- Two equal rails run across the floor plate of a wheeled medical robot. One lies at the plate's rear edge, the other in its middle.
- They stiffen the plate and bring weight low into the back of the cart, whose column and head stand near the front. Each should weigh at least 3 kg.
- Rear place: the outer face is flush with the plate's edge. A cover is held there by M4 screws 180 mm to each side of the centreline, 8 and 32 mm above the plate.
- Middle place: 35 mm from front to back between a hatch and a tray, and 552 mm between the side rails.
- Load at the rear: 430 N between casters 484 mm apart.
- 20 a year.

Weight decides the section here. A 20 × 40 mm tube with a 4 mm wall would be stiff enough, but at 536 mm long it weighs only about 1.6 kg. Solid mild steel bar of the same outside weighs 0.02 × 0.04 × 0.536 × 7,850 = 3.4 kg, so the ballast costs no extra piece.

The bar stands on edge. At the rear, 430 N in the middle of 484 mm makes 52 N m, and on 5,330 mm³ that is 10 MPa.

Its length leaves 8 mm to each side rail in the middle place. Its 20 mm width fits the 35 mm between hatch and tray.

The four M4 threads are blind, 7 mm deep, in one face. Both rails get them, although only the rear one uses them, so there is one drawing and no way to mix the two up. The work is a saw cut, four tapped holes and welding to the plate.

The part in CadQuery (millimetres):

```python
"""Cross rail. Flat bar on edge along x, its middle at x = 0, its tapped outer face at y = 0 and its underside, on the plate, at z = 0."""

import cadquery as cq

SIDES = (-1, 1)
PITCH = {1.6: 0.35, 2: 0.4, 3: 0.5, 4: 0.7, 5: 0.8, 6: 1, 8: 1.25}  # ISO metric coarse
SKIRT_Z = 128
SCREW_ROWS = (144, 168)
BACK_SCREW_Y = 180
FLOOR_T = 8
DECK_FLOOR = SKIRT_Z + FLOOR_T
RAIL_W = 20
RAIL_H = 40
CROSS_RAIL_Y = 268


def tap(body, points, d, depth):
    """Blind threads, their core holes two and a half pitches deeper."""
    core_d = round(d - PITCH[d] + 0.001, 1)
    face = cq.Workplane("XZ")
    return (
        body.copyWorkplane(face)
        .pushPoints(points)
        .circle(d / 2)
        .cutBlind(-depth)
        .copyWorkplane(face)
        .pushPoints(points)
        .circle(core_d / 2)
        .cutBlind(-(depth + 2.5 * PITCH[d]))
    )


rail = cq.Workplane("XY").box(2 * CROSS_RAIL_Y, RAIL_W, RAIL_H, centered=(True, False, False))
rail = tap(rail, [(s * BACK_SCREW_Y, z - DECK_FLOOR) for s in SIDES for z in SCREW_ROWS], 4, 7)

result = rail
```
